On a small tracked carrier, this post stands out from the hull's flat side plate and holds the upper eye of a wheel's spring damper. Measured from the plate's outer face, the eye's middle is 80 mm out, and it lies 49 mm to one side of the post's axis. Two 6 mm plates hold the eye's pin: one is welded across the post's outer end with its inner face at 90 mm, the other against the post's side from 64 to 70 mm. The worst load is 5,300 N along the damper, square to the post: half the laden machine on one wheel, doubled for a knock. It works in mud and wet; 400 are needed a year.

The damper's eye sits off the post's axis, so the post is twisted as well as bent. That calls for a closed section. I use 40 x 40 x 3 mm square tube in S235, sawn square to 90 mm, with flat faces for both plates.

At the hull, bending is 5,300 N x 80 mm = 424 N m. On a section modulus of about 4,700 mm³ that is 90 MPa. The twist is 5,300 x 49 = 260 N m, which gives 32 MPa of shear in the walls. Together they come to about 106 MPa, under half the yield of S235.

The outer plate closes the tube's end against mud. The post needs no holes, so sawing is its only shaping step before welding and powder coating.

The model, in build123d:

```python
"""Middle post."""

import math
from build123d import *

TRACK_Y = 330
ARM_T = 20
POST = 40
POST_WALL = 3
HULL_Y = 250
CHEEK_Y = TRACK_Y + ARM_T / 2


def polar(radius, degrees):
    return (radius * math.cos(math.radians(degrees)), radius * math.sin(math.radians(degrees)))


def tube_radius(wall):
    return max(2 * wall, 3)


def tube(w, h, wall, start, end, mitres=(0, 0)):
    """Rectangular tube along x, w along y. A mitre leans its end by that angle toward +x at +y."""
    with BuildSketch(Plane.YZ.offset(start - 2 * w)) as section:
        RectangleRounded(w, h, tube_radius(wall))
        RectangleRounded(w - 2 * wall, h - 2 * wall, tube_radius(wall) - wall, mode=Mode.SUBTRACT)
    extrude(section.sketch, amount=end - start + 4 * w)
    split(bisect_by=Plane((start, 0, 0), z_dir=polar(1, -mitres[0])), keep=Keep.TOP)
    split(bisect_by=Plane((end, 0, 0), z_dir=polar(1, -mitres[1])), keep=Keep.BOTTOM)


with BuildPart() as post:
    tube(POST, POST, POST_WALL, 0, CHEEK_Y - HULL_Y)

result = post.part
```
